Design the pivot on which an aircraft's nose-wheel fork castors, ten a year. Heights are from the ground. The fork's block turns on two flanged bushes of 20 mm bore, each 22 mm long over its flange, whose outer faces lie at 88 and 180 mm; pressing them in may close the bores by 0.06 mm. Above, the strut ends at 194 mm in a reamed 20 mm socket 47 mm deep, crossed fore and aft by an M5 bolt at 220 mm. A 6.025 mm dowel, also fore and aft, must be held at 187 mm to limit the swing to 30° each way. Below the block go a spring washer, a plain washer and an M16 lock nut, 23 mm in all. In a 2 g landing the wheel, 145 mm behind the pivot, pushes up with 1.7 kN, among dust and grit.

The wheel's 1.7 kN at 145 mm bends the pin with about 250 N m where it enters the strut. On a 19.88 mm shank that is 320 MPa, so I turn it from 42CrMo4, which yields well above that when heat-treated.

The corners where the collar meets the shank and the spigot lie just where the pin bends most. A sharp corner can triple the 320 MPa there, past the 750 MPa at which this steel yields when quenched and tempered, and hard landings could then crack the pin. Both corners therefore have a radius of 1 mm, which brings the peak down to about 670 MPa. To clear it, I ask the designers of the upper bush and the strut for a 1.2 mm chamfer at the mouths of the bush and the socket.

- **Shank:** 19.88 mm leaves 0.12 mm in a free bush, and still turns when the bore has closed by 0.06 mm.
- **Collar:** 34 mm across and 14 mm high, it fills the gap between upper bush and strut, takes the upward load, and gives the stop dowel metal to sit in. Its 6 mm hole grips the 6.025 mm dowel.
- **Spigot:** 45 mm long and 0.03 mm oversize, it is pressed into the strut. A 5.5 mm cross hole takes the bolt that secures it.
- **Lower end:** the shoulder stops 0.3 mm inside the bush's face, so the nut squeezes the spring washer and not the shoulder. The M16 thread end is 26 mm long, enough for the nut and washers.

The part in build123d (millimetres):

```python
"""Swivel pin. Drawn at its height above the floor; M16 below, and a spigot 0.03 tight in the strut."""

import math
from build123d import *

CLEAR = {3: 3.4, 4: 4.5, 5: 5.5, 6: 6.6, 8: 9, 10: 11}
NOSE_FRAME = (-815, -803)
STRUT_SEAT = 20
STRUT_CLAMP = (70, 38.1, 19.05)
STRUT_Y = NOSE_FRAME[0] - STRUT_CLAMP[1] / 2
STRUT_LINE = ((STRUT_Y, 705), (STRUT_Y, 475), (-975, 281), (-975, 194))
SWIVEL_D, COLLAR, SPIGOT_L, BUSH = 20, (34, 14), 45, (25, 31, 2, 20)  # bush: outside, flange, its thickness, length
BLOCK_Z = (90, 178)
STOP_PIN = 6
CORNER = 1  # radius where the collar meets shank and spigot; 1.2 chamfers on the upper bush and the strut's socket clear it


def flat(face):
    return face if face.normal_at().Z > 0 else -face


def rounded(*corners):
    """A face through corners (x, y), or (x, y, radius)."""
    points, edges, ends = [Vector(c[0], c[1]) for c in corners], [], []
    for k, corner in enumerate(points):
        radius = corners[k][2] if len(corners[k]) > 2 else 0
        back, on = (points[k - 1] - corner).normalized(), (points[(k + 1) % len(points)] - corner).normalized()
        half = math.radians(back.get_angle(on)) / 2
        ends.append([corner + way * (radius / math.tan(half)) for way in (back, on)])
        if radius:
            edges.append(Edge.make_three_point_arc(ends[-1][0], corner + (back + on).normalized() * (radius / math.sin(half) - radius), ends[-1][1]))
    edges += [Edge.make_line(ends[k - 1][1], ends[k][0]) for k in range(len(ends)) if (ends[k - 1][1] - ends[k][0]).length > 1e-6]
    return flat(Face(Wire(edges)))


def rod(at, along, d, length):
    return Solid.make_cylinder(d / 2, length, Plane(at, z_dir=along))


def bore(at, along, d, depth):
    add(rod(at, along, d, depth), mode=Mode.SUBTRACT)


def turned(*profile):
    """Revolves (radius, z) corners about Z."""
    revolve(Plane.XZ * rounded(*profile), Axis.Z)


def thread_end(z, way, d, pitch, length):
    """Corners of a relief and a thread that start at a shoulder at z, out to the axis."""
    root, relief = d / 2 - 0.75 * pitch, 3.15 if pitch > 1.5 else 2.65
    return [(root, z), (root, z + way * relief), (d / 2, z + way * relief), (d / 2, z + way * (length - d / 2 + root)), (root, z + way * length), (0, z + way * length)]


STRUT_BOLT_Z = STRUT_LINE[-1][1] + 26
COLLAR_Z = BLOCK_Z[1] + BUSH[2]
STOP_Z = COLLAR_Z + COLLAR[1] / 2
SWIVEL_FOOT = BLOCK_Z[0] - BUSH[2]

r, spigot, top = SWIVEL_D / 2 - 0.06, (STRUT_SEAT + 0.03) / 2, COLLAR_Z + COLLAR[1]
with BuildPart() as part:
    turned(*thread_end(SWIVEL_FOOT + 0.3, -1, 16, 2, 26)[::-1], (r - 0.5, SWIVEL_FOOT + 0.3), (r, SWIVEL_FOOT + 0.8), (r, COLLAR_Z, CORNER), (COLLAR[0] / 2, COLLAR_Z), (COLLAR[0] / 2, top), (spigot, top, CORNER), (spigot, top + SPIGOT_L - 1), (spigot - 1, top + SPIGOT_L), (0, top + SPIGOT_L))
    bore((0, -20, STRUT_BOLT_Z), (0, 1, 0), CLEAR[5], 40)
    bore((0, 20, STOP_Z), (0, -1, 0), STOP_PIN, 40)

result = part.part
```
